We need the threaded air port for the standing acetal housing of a robot tool changer. Six go into each unit, so 2,400 a year.

From the housing's flat face, each hole is 7.9 mm across and 9.5 mm deep. It opens to 8.6 mm for the first 1.5 mm, where a 7 × 1 mm O-ring must seal; a 0.3 mm chamfer at the mouth leads the ring in. Air passes on through a 3 mm hole in the floor, up to 1.7 mm off centre. A standard M5 × 0.8 hose fitting with a flat seat screws in from outside. The nearest port is 14.5 mm away, centre to centre, and the housing's edge 6.5 mm.

The air is dry, at up to 10 bar and 150 l/min. It pushes outward with 58 N (1 N/mm² on 8.6 mm). Tightening torque and hose pull come on top. Indoors, 10 to 50 °C.

A thread cut straight into acetal would creep under a tightened fitting, so the port is a brass insert, turned from bar, knurled and tapped M5 right through.

The 8 mm knurl bites 0.05 mm a side into the 7.9 mm hole and holds against torque, hose pull and the 58 N of air. A 0.4 mm chamfer leads it in.

The 7 mm neck leaves 0.8 mm for the 1 mm O-ring, a squeeze of 20%. The knurl's shoulder keeps the ring on the neck while the insert is pressed home.

The 11 mm flange covers the O-ring's room and gives the fitting its flat seat. It still clears the next port by 3.5 mm and the housing's edge by 1 mm.

Below the flange the insert is 8 mm long. That leaves 1.5 mm of the hole open beneath it, so air can reach the off-centre outlet.

The part in OpenSCAD (millimetres):

```openscad
// Port insert.

$fn = 96;

insert_d = 11;
insert_t = 1;
port_thread = 5;  // M5 port of ISO 16030
port_mouth = 0.1;
knurl_d = 8;
insert_l = 8;
insert_tip = 0.4;
port_neck_d = 7;
port_neck_l = 1.5;

port = port_thread / 2;
knurl = knurl_d / 2;
neck = port_neck_d / 2;

module insert() {
    rotate_extrude()
        polygon([
            [port, -insert_l],
            [knurl - insert_tip, -insert_l],
            [knurl, insert_tip - insert_l],
            [knurl, -port_neck_l],
            [neck, -port_neck_l],
            [neck, 0],
            [insert_d / 2, 0],
            [insert_d / 2, insert_t],
            [port + port_mouth, insert_t],
            [port, insert_t - port_mouth]
        ]);
}

insert();
```
